- Lines the hollow roll axis of a robot's forearm where it passes through the gear room, so that grease stays off the cables.
- Distances are along the roll axis.
- Front end: bonded into a spindle that turns with the forearm. The spindle's bore is 55 mm from 229.5 to a stop at 250.
- Rear end: runs in a lip seal for a 55 mm shaft, which lies from 126 to 131 in a fixed cover. The cover ends at 121.
- Inside: a 27 mm hose and an 11 mm cable bundle lie side by side and twist by ±200°.
- Turns at up to 60 rpm, in grease outside, dry inside.
- 1,500 are needed each year.

The seal and the spindle both ask for 55 mm, so one plain cylinder serves both and needs no step. It is C45, turned from tube and blackened.

The outside is 54.94 mm. That leaves 0.03 mm all round in the spindle for retaining compound, over a bond 20.5 mm long. Only the drag of one seal and the rub of hose and cables act on the bond.

Hose and bundle together measure 38 mm across. A 50 mm bore leaves 12 mm for them to shift as they twist, and a wall of about 2.5 mm.

The tube is 128 mm long, from the stop at 250 to 122. It thus passes right through the seal and ends 1 mm inside the cover's rear face. The edges of the front end, outside and in the bore, and of the bore's rear end are chamfered by 0.5 mm. Outside the rear end, that is too little for the seal: it would narrow the end only to 53.9 mm, while the free lip of a 55 mm seal is some 1 to 2 mm smaller than its shaft, so the lip could catch on the edge and be cut or folded. The outside of the rear end therefore has a taper of about 20° instead, from 54.94 mm at 126 to 52 mm at 122, with its edges rounded. The taper ends where the seal begins, so the lip still runs on the full cylinder.

The model, in FreeCAD:

```python
"""J4 cable tube."""

import math

import FreeCAD as App
import Part
from FreeCAD import Vector

LEAD_IN = 0.5
PASSAGE = 50
# The rear end is tapered outside, to open the seal's lip
J4_TUBE = [
    (PASSAGE / 2, 122 + LEAD_IN),
    (PASSAGE / 2 + LEAD_IN, 122),
    (26, 122, 0.3),
    (27.47, 126, 1),
    (27.47, 250 - LEAD_IN),
    (27.47 - LEAD_IN, 250),
    (PASSAGE / 2 + LEAD_IN, 250),
    (PASSAGE / 2, 250 - LEAD_IN),
]


def outline(points):
    """A closed face through (radius, height) corners; a third number rounds that corner."""
    flat = [Vector(p[0], 0, p[1]) for p in points]
    corners = []
    for i, p in enumerate(points):
        corner = flat[i]
        if len(p) > 2:
            radius = p[2]
            before = (flat[i - 1] - corner).normalize()
            after = (flat[(i + 1) % len(flat)] - corner).normalize()
            half = before.getAngle(after) / 2
            reach = radius / math.tan(half)
            middle = corner + (before + after).normalize() * (radius / math.sin(half) - radius)
            corners.append((corner + before * reach, middle, corner + after * reach))
        else:
            corners.append((corner,))

    edges = []
    for here, following in zip(corners, corners[1:] + corners[:1]):
        if len(here) == 3:
            edges.append(Part.Arc(*here).toShape())
        edges.append(Part.LineSegment(here[-1], following[0]).toShape())
    return Part.Face(Part.Wire(edges))


def turn(profile):
    """Revolves an outline (radius, height) about the z axis."""
    return outline(profile).revolve(Vector(0, 0, 0), Vector(0, 0, 1), 360)


tube = turn(J4_TUBE)

result = tube
Part.show(result)
```
